- Catches what is spilt at a robot's filler, or runs in round the roof hatch, and leads it to a drain pipe.
- Positions are from the robot's vertical axis, heights from the floor, in mm.
- Filler neck: polypropylene, 44 across, upright, 127 behind the axis; it is plain from 1,042 to 1,068.
- Drain pipe: polypropylene, 8 across, 134 behind and 58 to the left, coming up from below.
- The hatch opening is bounded by a 158 radius behind, a straight edge 84 behind the axis, and sides 170 apart; corners 12. A ledge bonded under its rim reaches 8 further out and 5 further in all round, with its underside at 1,089. The roof's underside is at 1,092.
- A switch hangs from the roof, 99 and more to the left.
- Worst inflow: 1.2 litres a minute of disinfectant.
- The head is lowered over it.
- 200 a year.

What runs in drips from the ledge's inner edge, but it can creep along the underside to the outer one, so the well must stand outside that outer edge all round. I take the hatch's outline, 8 mm larger at the floor. The 5 degrees of draft that forming wants widens it to about 11.5 mm at the rim, so the ledge drops inside with about 0.8 mm to spare. The rim stands at 1,090, which is 1 mm above the ledge's underside and 2 mm below the roof. On the left it stays about 2.5 mm clear of the switch.

The neck and the drain pipe are polypropylene, so the well is too: all three weld with hot air, and no seal can age in the disinfectant. It is vacuum formed with a 2.4 mm wall over a raised tool, then drilled for both pipes. The floor lies at 1,050, on the plain part of the neck. At 40 mm deep the well holds over 0.4 litres while the drain catches up.

CAD program (CadQuery, mm):

```python
"""Filler well. Welded round the filler neck. Its rim stands round the hatch's ledge, so spills and what drains off the roof go down its pipe.

Its origin lies on the robot's axis at the underside of the well's floor, 1,050 above the ground; x points forward and y to the left."""

import cadquery as cq

HATCH_R = 158
HATCH_X = -84
HATCH_W = 170
FILLER_X = -127
NECK_D = 42
WELL_H = 40
WELL_T = 2.4
WELL_MARGIN = 8
DOWNPIPE_AT = (-134, 58)
FEED_D = 8
WELL_HOLES = [(FILLER_X, 0, NECK_D + 2), (*DOWNPIPE_AT, FEED_D)]


def hatch_outline(margin):
    return (
        cq.Sketch()
        .circle(HATCH_R + margin)
        .push([(HATCH_X + margin - HATCH_R / 2, 0)])
        .rect(HATCH_R, HATCH_W + 2 * margin, mode="i")
        .reset()
        .vertices()
        .fillet(12 + margin)
        .reset()
    )


def drafted(floor, height, inset):
    """A block with 5 degrees of draft and a round lower edge, from the height inset up."""
    return (
        cq.Workplane("XY", origin=(0, 0, inset))
        .placeSketch(floor)
        .extrude(height - inset, taper=-5)
        .faces("<Z")
        .edges()
        .fillet(5 - inset)
    )


def well_body(inset=0, past=0):
    return drafted(hatch_outline(WELL_MARGIN - inset), WELL_H + past, inset)


formed = well_body().cut(well_body(WELL_T, 1))
for x, y, diameter in WELL_HOLES:
    formed = formed.cut(
        cq.Workplane("XY", origin=(x, y, 0)).circle(diameter / 2).extrude(2 * WELL_T)
    )

result = formed
```
